This cover closes the front of a robot's left hip, under stretch trousers. Its datum is the hip's centre, on the fore-and-aft axis about which the leg rolls from 5° inward to 30° outward. A hip shell above does not roll; its front has a round cut-out of 40 mm radius about that axis, which flares below on both sides to let the leg roll. Behind, a yoke's cheeks come down to the axis and must stay free. The leg's frame has lugs 6 mm thick, centred on a plane 4 mm behind the datum, where the rear cover meets this one; their holes are 47 mm inward and 36 outward, 88 down. The thigh starts 105 down and twists 30° each way. Its section there runs from 70 inward to 57 outward and from 62 in front to 65 behind. The pelvis' fixed middle strip begins 52 mm inward, and the leg must pass it when forward and inward. One a year; only cloth and handling load it.

The cover has to close a rolling joint without a gap that changes. A disc centred on the roll axis does that as far as it is round, so the front rises in a round tongue of 38 mm radius and turns inside the 40 mm cut-out with a steady 2 mm round its top. Beside its flanks, where the cut-out flares, the gap is wider and does change: the outer one stands open with the leg upright and closes as the leg rolls outward. There the cover misses that need, and more plastic can't fill the flares, since the leg rolls into them. A broad gusset of stretch cloth in the trousers must bridge each one, sewn on taut with the gap at its narrowest, so that it stretches as the gap opens and isn't nipped as it closes.

Only the front carries the tongue. Along the sides the upper edge drops to about 38 mm below the axis outside and 80 mm inside, which leaves the yoke's cheeks free. The inner edge is cut back too, so that it passes the pelvis' strip.

At the bottom the section matches the thigh's and ends 0.5 mm above the twist seam. The wall is 2 mm, enough for stretched cloth.

Two 8 mm bosses meet the lugs and take the tips of the screws that come through from the rear cover. A lip 1.25 mm thick runs behind the seam and lines the halves up. Printed in PA12 powder, bosses, lip and sculpted skin come out as one piece; it is then painted.

The model, in FreeCAD:

```python
"""Thigh cap front left."""

import math
import FreeCAD as App
import Part
from FreeCAD import Vector

CAP_LENGTH = 105
WALL = 2  # panels
LAP, LAP_WALL, LAP_PLAY = 3, 1.25, 0.25  # lip behind each panel seam
SEAM = 0.3
WEB = 6  # the web that two half panels are screwed to
END_PLAY = 0.5
PILOT = 2.3
TONGUE_R = 38
CAP_ROWS = [(-108, -70, 57, -62, 65, 2.4), (-75, -75, 58, -66, 67, 2.4), (-35, -78, 54, -70, 66, 2.5), (0, -84, 51, -73, 64, 2.6), (42, -88, 48, -75, 62, 2.6)]
FAR = 400


def eased(rows, count):
    """Rows at even steps, on curves that pass through the given ones without overshoot."""
    steps = [math.hypot(b[0] - a[0], max(abs(v - u) for u, v in zip(a[1:5], b[1:5]))) for a, b in zip(rows, rows[1:])]
    rates = [[(v - u) / h for u, v in zip(a, b)] for a, b, h in zip(rows, rows[1:], steps)]
    slopes = [rates[0], *([2 * p * q / (p + q) if p * q > 0 else 0 for p, q in zip(a, b)] for a, b in zip(rates, rates[1:])), rates[-1]]
    out = []
    for i in range(count):
        s, k = i * sum(steps) / (count - 1), 0
        while k < len(steps) - 1 and s > steps[k]:
            s, k = s - steps[k], k + 1
        t, h = s / steps[k], steps[k]
        out.append([(1 + 2 * t) * (1 - t) ** 2 * a + t * (1 - t) ** 2 * h * p + t * t * (3 - 2 * t) * b + t * t * (t - 1) * h * q for a, b, p, q in zip(rows[k], rows[k + 1], slopes[k], slopes[k + 1])])
    return out


def skin(rows, inset=0, around=20, along=14):
    """The solid inside a skin, inset by a wall. At its open ends a panel's inside runs past."""
    net = []
    for z, x0, x1, y0, y1, n in eased(rows, along):
        ring = []
        for k in range(around):
            angle = math.radians(360 * (k + 0.5) / around + 90)
            c, s = math.cos(angle), math.sin(angle)
            full = (abs(c) ** n + abs(s) ** n) ** (-1 / n)
            ring.append(Vector((x0 + x1 + (x1 - x0) * full * c) / 2, (y0 + y1 + (y1 - y0) * full * s) / 2, z))
        net.append(ring)
    wires = []
    for i, ring in enumerate(net):
        below, above, points = net[max(i - 1, 0)], net[min(i + 1, along - 1)], []
        for k, point in enumerate(ring):
            normal = (ring[(k + 1) % around] - ring[k - 1]).cross(above[k] - below[k]).normalize()
            moved = point - normal * inset
            if i == 0:
                moved.z = point.z - 0.2 * inset
            elif i == along - 1:
                moved.z = point.z + 0.2 * inset
            points.append(moved)
        curve = Part.BSplineCurve()
        curve.interpolate(Points=points, PeriodicFlag=True, Parameters=[float(k) for k in range(around + 1)])
        wires.append(Part.Wire([curve.toShape()]))
    return Part.makeLoft(wires, True, False, False, 8)


CAP_SPLIT = 4  # y of the seam
CAP_SCREWS = [(-47, -88), (36, -88)]  # x, z
FLOOR = 3  # under the head of a panel screw


def layer(low, high):
    """All that lies between two heights over the split."""
    return Part.makeBox(2 * FAR, high - low, 2 * FAR, Vector(-FAR, CAP_SPLIT + low, -FAR))


def rods(d, low, high):
    """Rods on the screws' axes, between two heights over the split."""
    return [Part.makeCylinder(d / 2, high - low, Vector(x, CAP_SPLIT + low, z), Vector(0, 1, 0)) for x, z in CAP_SCREWS]


def cap_form(inset):
    return skin(CAP_ROWS, inset, along=10)


def half_panel():
    """The front half of the hollow panel, with bosses that reach the link's web and a lip under the seam."""
    bosses = rods(8, -FAR, -WEB / 2)
    panel = cap_form(0).common(layer(-FAR, -SEAM / 2))
    panel = panel.fuse(cap_form(WALL + LAP_PLAY).common(layer(-LAP - 1, LAP)))
    inside = cap_form(WALL).common(layer(-FAR, -LAP))
    inside = inside.fuse(cap_form(WALL + LAP_PLAY + LAP_WALL).common(layer(-LAP - 2, LAP + 1)))
    panel = panel.cut(inside.cut(bosses))
    head = WEB / 2 + FLOOR
    panel = panel.cut(rods(PILOT, head - 16 - 1, head - FLOOR - WEB))
    return panel.common(Part.makeBox(2 * FAR, 2 * FAR, 2 * FAR, Vector(-FAR, -FAR, END_PLAY - CAP_LENGTH)))


TONGUE = [(0, 0, TONGUE_R), (-48, -63), (46, -40)]
CROTCH_TRIM = (2, 6)  # off the cap's inner edge under the cloth, across and down: it passes the pelvis' strip with the leg forward and inward


def tongue_tangent(corner, side):
    """Where the line from a corner touches the tongue's round end."""
    angle = math.atan2(corner.z, corner.x) + side * math.acos(TONGUE_R / math.hypot(corner.x, corner.z))
    return Vector(TONGUE_R * math.cos(angle), corner.y, TONGUE_R * math.sin(angle))


def cap_openings(across=0, down=0):
    y = -28
    inner = [Vector(-FAR, y, -80 - down), Vector(-78, y, -76 - down), Vector(TONGUE[1][0] + across, y, TONGUE[1][1])]
    outer = [Vector(TONGUE[2][0], y, TONGUE[2][1]), Vector(70, y, -34), Vector(70, y, 60), Vector(-FAR, y, 60)]

    # beside and behind the tongue
    back = Part.Face(Part.makePolygon(inner + [Vector(0, y, -50)] + outer + inner[:1]))
    back = back.extrude(Vector(0, FAR - y, 0))

    # round the tongue
    start, end = tongue_tangent(inner[-1], -1), tongue_tangent(outer[0], 1)
    sides = Part.makePolygon([end] + outer + inner + [start])
    tip = Part.Arc(start, Vector(0, y, TONGUE_R), end).toShape()
    front = Part.Face(Part.Wire(sides.Edges + [tip]))
    front = front.extrude(Vector(0, -FAR - y, 0))

    return back.fuse(front).removeSplitter()


def make_thigh_cap_front_left():
    return half_panel().cut(cap_openings(*CROTCH_TRIM))


result = make_thigh_cap_front_left()
Part.show(result)
```
